Each foot of a small hopping toy hangs on one pin, put in from the outer side and left in view there. From that side, the pin passes an ear of the foot with a 2.12 mm hole, the lower leg with a 2.2 mm bore, and a second ear with a 1.98 mm hole that must hold it for good. The ears are each about 1.9 mm thick and measure 17.2 mm over their outer faces; the leg between them is 12.8 mm wide. The foot swings 20 degrees at every hop and, when the frog stands on its toes, loads the pin with up to 6 N. A child handles the toy, so nothing sharp may stand out. With two in each toy, 200,000 are used a year.

Strength is no issue: 6 N over two sections of a 2 mm pin is about 1 MPa. What counts is that the pin stays put, looks clean and costs little. Soft steel wire, cut, headed and knurled cold, does this without waste, and nickel plating keeps it bright.

The shank is 2 mm throughout, but for a knurl near its tip. It runs free in the first ear and the leg, and the 1.98 mm hole grips it by 0.02 mm. It is 17.2 mm long under the head, so its tip ends flush with the far ear. A 0.3 mm chamfer there starts it into the tight hole.

A smooth pin wouldn't surely hold for good. The foot is moulded in ABS, where such a hole easily varies by 0.03 mm either way, more than the whole grip of 0.02 mm, and the plastic slackens with time. So the pin has a straight knurl, 2.08 mm over the plated ridges, from 0.4 to 1.8 mm from its tip; a little smooth shank enters the hole ahead of it. The ridges bite 0.05 mm deep into the far ear, or 0.035 mm where its hole is 0.03 mm too wide, and still pass the first ear's 2.12 mm hole.

The head is 2.5 mm across and 0.7 mm high. It overlaps the first hole by 0.19 mm all round, enough to stop the pin when it is pressed home. Its top is domed, so a finger finds no edge.

CAD program (CadQuery, mm):

```python
"""Ankle pin."""

import cadquery as cq

PIN_D = 2
EAR_Y = (6.7, 8.6)

ANKLE_PIN_LENGTH, ANKLE_HEAD = 2 * EAR_Y[1], (2.5, 0.7)
KNURL_D, KNURL, RIDGES = 2.08, (0.4, 1.8), 24  # over the plated ridges; where they start and end, from the tip; their number

r, end, (d, h) = PIN_D / 2, -ANKLE_PIN_LENGTH, ANKLE_HEAD
pin = (
    cq.Workplane("XZ")
    .moveTo(0, end)
    .lineTo(r - 0.3, end)
    .lineTo(r, end + 0.3)
    .lineTo(r, 0)
    .lineTo(d / 2, 0)
    .lineTo(d / 2, 0.25)
    .threePointArc((0.55 * d / 2, 0.82 * h), (0, h))
    .close()
    .revolve(360, (0, 0), (0, 1))
)

# the straight knurl that holds the pin in the far ear
knurl = (
    cq.Workplane("XY")
    .workplane(offset=end + KNURL[0])
    .polarArray(KNURL_D / 2 - 0.1, 0, 360, RIDGES)
    .polygon(4, 2 * 0.1)  # only one corner of each stands out of the shank
    .extrude(KNURL[1] - KNURL[0])
)

result = pin.union(knurl)
```
